The shaft of a hybrid stepper carries two toothed steel cups with a ring magnet between them, magnetised along the axis, and passes on 1.25 N·m when it holds at standstill, 0.9 N·m when it runs at up to about 900 rpm, and about half of that at its top speed of 1,500 rpm. Measured back from the motor's face, two 608 bearings (8 mm bore, 7 mm wide) begin at 2.5 and 42 mm, and the cups, bored 10 mm, lie from 11.2 to 23.7 and from 26.8 to 39.3 mm, each with a 3 x 3 x 10 mm key; the magnet has a 12.2 mm bore, is 3 mm thick, is brittle and must not be squeezed. In front of the face the shaft is 6.35 mm in diameter and stands out 21 mm into a clamping hub, and we make 2,500 a year.

A magnetic shaft would lead the magnet's flux straight from cup to cup, past the teeth. Stainless 303 is hardly magnetic and turns well.

A collar of 12 mm, 3.1 mm long, stands in the middle. Both cups are pressed up to it, so the press force goes into the collar, and the magnet lies round it with 0.05 mm for glue at each face. The cup seats are ground to 10.015 mm for a light press, with an undercut on each side of the collar where the wheel runs out.

The seats end in shoulders for the bearings, whose journals are 8.005 mm. Both keyways and the flat on the front end lie on one side, so they are milled in one holding. In the 6.35 mm end, 1.25 N·m makes 16 × 1,250 / (π × 6.35³) = 25 MPa, a little more beside the flat, which is 0.5 mm deep.

The part in build123d (millimetres):

```python
"""Motor shaft. A ground seat and a keyway for each rotor cup, on either side of the collar that carries the magnet.
z = 0 is the shaft's rear end, 49.5 mm behind the motor's face, and +z points to the front."""

from build123d import *

LEAD_IN = 0.3  # chamfer on the ends of the shaft, of the cup seats and of the front journal
JOURNAL_FIT = 0.005  # k5 under every ball bearing
ROTOR_FIT = 0.015
UNDERCUT_R, UNDERCUT_DEPTH = 0.5, 0.3  # beside a shoulder, where the grinding wheel runs out
FRONT_CAP_L = 9
SHEET = 0.5
STATOR_SHEETS, CUP_SHEETS = 65, 25  # stacks are gauged to their length within half a sheet; thick or thin strip changes the count
STACK_L, ROTOR_CUP_L = STATOR_SHEETS * SHEET, CUP_SHEETS * SHEET
ROTOR_BORE = 10  # honed through the bonded cup
MAGNET_T = 3
GLUE_LINE = 0.05
ROTOR_STOP_D, ROTOR_STOP_L = 12, MAGNET_T + 2 * GLUE_LINE  # both cups are pressed up to this collar, so that the magnet bears no load
KEY_W = 3
KEY_L = 10
KEY_IN_SHAFT = 1.8
KEY_FLOOR = ROTOR_BORE / 2 - KEY_IN_SHAFT
MOTOR_SHAFT_D, MOTOR_SHAFT_OUT = 6.35, 21
MOTOR_FLAT_L, FLAT_DEPTH = 15, 0.5
JOURNAL_OVER = 0.5  # the journals stand so far out of their bearings
MOTOR_BEARING = MOTOR_BORE, MOTOR_SEAT, MOTOR_BEARING_W = 8, 22, 7  # 608
X_STACK_FRONT = -FRONT_CAP_L
X_STACK_REAR = X_STACK_FRONT - STACK_L
X_ROTOR_STOP = (X_STACK_FRONT + X_STACK_REAR - ROTOR_STOP_L) / 2
X_REAR_CUP, X_FRONT_CUP = X_ROTOR_STOP - ROTOR_CUP_L, X_ROTOR_STOP + ROTOR_STOP_L
X_KEYS = (X_REAR_CUP + ROTOR_CUP_L / 2, X_FRONT_CUP + ROTOR_CUP_L / 2)
X_FRONT_BEARING = X_STACK_FRONT - 0.5
X_REAR_BEARING = X_STACK_REAR - 0.5 - MOTOR_BEARING_W
X_MOTOR_SHAFT = X_REAR_BEARING - JOURNAL_OVER
MOTOR_SHAFT_L = MOTOR_SHAFT_OUT - X_MOTOR_SHAFT
CORE_FROM, CORE_TO = JOURNAL_OVER + MOTOR_BEARING_W, X_FRONT_BEARING - X_MOTOR_SHAFT
STOP_FROM, STOP_TO = X_ROTOR_STOP - X_MOTOR_SHAFT, X_FRONT_CUP - X_MOTOR_SHAFT
KEYS_AT = [x - X_MOTOR_SHAFT for x in X_KEYS]
JOURNAL_TO = CORE_TO + MOTOR_BEARING_W + JOURNAL_OVER


def turned(*points):
    """A half section from (diameter, z) points, to be revolved about z."""
    with BuildSketch(Plane.XZ) as section:
        Polygon(*[(d / 2, z) for d, z in points], align=None)
    return section.sketch


def undercut(d, middle):
    """The section of a round-bottomed groove in a journal of diameter d."""
    with BuildSketch(Plane.XZ) as groove:
        with Locations((d / 2 - UNDERCUT_DEPTH + 2 * UNDERCUT_R, middle)):
            SlotOverall(4 * UNDERCUT_R, 2 * UNDERCUT_R)
    return groove.sketch


journal, core, c = MOTOR_BORE + JOURNAL_FIT, ROTOR_BORE + ROTOR_FIT, LEAD_IN
with BuildPart() as shaft:
    revolve(turned((0, 0), (journal - 2 * c, 0), (journal, c), (journal, CORE_FROM), (core - 2 * c, CORE_FROM), (core, CORE_FROM + c),
                   (core, STOP_FROM), (ROTOR_STOP_D, STOP_FROM), (ROTOR_STOP_D, STOP_TO), (core, STOP_TO),
                   (core, CORE_TO - c), (core - 2 * c, CORE_TO), (journal, CORE_TO), (journal, JOURNAL_TO - c), (journal - 2 * c, JOURNAL_TO),
                   (MOTOR_SHAFT_D, JOURNAL_TO), (MOTOR_SHAFT_D, MOTOR_SHAFT_L - c), (MOTOR_SHAFT_D - 2 * c, MOTOR_SHAFT_L), (0, MOTOR_SHAFT_L)), Axis.Z)
    for middle in (STOP_FROM - UNDERCUT_R, STOP_TO + UNDERCUT_R):
        revolve(undercut(ROTOR_BORE, middle), Axis.Z, mode=Mode.SUBTRACT)
    with BuildSketch(Plane.YZ.offset(-KEY_FLOOR)):
        with Locations([(0, z) for z in KEYS_AT]):
            SlotOverall(KEY_L, KEY_W, rotation=90)
    extrude(amount=-KEY_W, mode=Mode.SUBTRACT)
    with Locations((FLAT_DEPTH - MOTOR_SHAFT_D / 2, 0, MOTOR_SHAFT_L)):  # the hub grips the round beside the flat, at any angle
        Box(MOTOR_SHAFT_D, MOTOR_SHAFT_D, MOTOR_FLAT_L, align=(Align.MAX, Align.CENTER, Align.MAX), mode=Mode.SUBTRACT)

result = shaft.part
```
